- This part closes the top of a pipette's plunger button, is what the thumb presses, and hides a screw.
- Datum: the button's top rim, 13.8 across. The mouth is 10.94 across and narrows slightly downward.
- Three inward beads hold the part: 10 mm across inside, each 90° long, 120° apart, undersides 7.5 below the rim.
- The screw's head, 4 across, reaches up to 7.6 below the rim. The button's floor is at 11 below.
- A notch in the rim, 3.6 wide and 0.6 deep, is there for a fingernail: the part must come off and go back by hand.
- It may turn, and must hold at any angle.
- Thumb load 30 N, on the rim. Steam at 121 °C, ethanol. 30,000 a year.

Snapping in and out by hand calls for a tough, flexible plastic that stands steam: moulded PP.

The dome is 14.4 across and 3 high. Its flat underside rests on the button's rim, so the 30 N goes straight into the rim and not into the snap. It overhangs the rim slightly, which gives the nail an edge.

Below, a 10.8 plug centres it, and four fingers run 8 mm further down. Gaps of 3 mm part them. The barbs are 10.7 across and pass the 10 mm beads by bending 0.35 mm. As a flat strip 0.9 thick and 6.7 long, a finger strains 1.5 x 0.9 x 0.35 / 6.7² = 1%; short fingers would strain far more. The barbs' backs rise 0.7 mm per millimetre, so a pull bends them in again.

Four fingers under three beads means that they can never all stand in the gaps at once. The hollow middle clears the screw.

CAD program (CadQuery, mm):

```python
"""Cap."""

import math

import cadquery as cq

draft = 0.5
play = 0.1
flank = 0.7  # rise of a barb's back in a millimetre, so that the cap pulls off
wall = 1.5
cap_r = 7.2
cap_h = 3
plug_r = 5.4
bead_r = 5
bead_drop = 7.5


def cap_slits():
    """The gaps that part the cap's plug into four spring fingers."""
    depth = bead_drop + 1
    spread = 2 * depth * math.tan(math.radians(draft))
    gap = (
        cq.Workplane("XY")
        .rect(2.6, 3)
        .workplane(offset=-depth)
        .rect(2.6 + spread, 3 + spread)
        .loft(combine=True)
        .val()
    )
    return (
        cq.Workplane("XY", origin=(0, 0, -1))
        .polarArray(bead_r - 0.4, 0, 360, 4)
        .eachpoint(lambda loc: gap.moved(loc), combine=True)
    )


stalk, barb = bead_r - play, bead_r + 0.35

# the dome is level at the axis and falls to the rim
rim_z = 1.6
dome_r = (cap_r**2 + (cap_h - rim_z) ** 2) / (2 * (cap_h - rim_z))
half_angle = math.asin(cap_r / dome_r) / 2
dome_mid = (dome_r * math.sin(half_angle), cap_h - dome_r * (1 - math.cos(half_angle)))

cap = (
    cq.Workplane("XZ")
    .moveTo(0, cap_h)
    .threePointArc(dome_mid, (cap_r, rim_z))
    .lineTo(cap_r, 0)
    .lineTo(plug_r, 0)
    .lineTo(plug_r, -1)
    .lineTo(stalk, -1)
    .lineTo(stalk, play * flank - bead_drop)
    .lineTo(barb, -bead_drop - (barb - bead_r) * flank)
    .lineTo(barb, -bead_drop - 0.5)
    .lineTo(stalk - 0.05, -bead_drop - 1.5)
    .lineTo(stalk - 0.85, -bead_drop - 1.5)
    .lineTo(stalk - 1, 0.8)
    .lineTo(0, cap_h - wall)
    .close()
    .revolve(360, (0, 0, 0), (0, 1, 0))
    .edges()
    .filter(lambda e: e.geomType() == "CIRCLE" and abs(e.radius() - cap_r) < 1e-4)
    .fillet(0.7)
    .cut(cap_slits())
)

result = cap
```
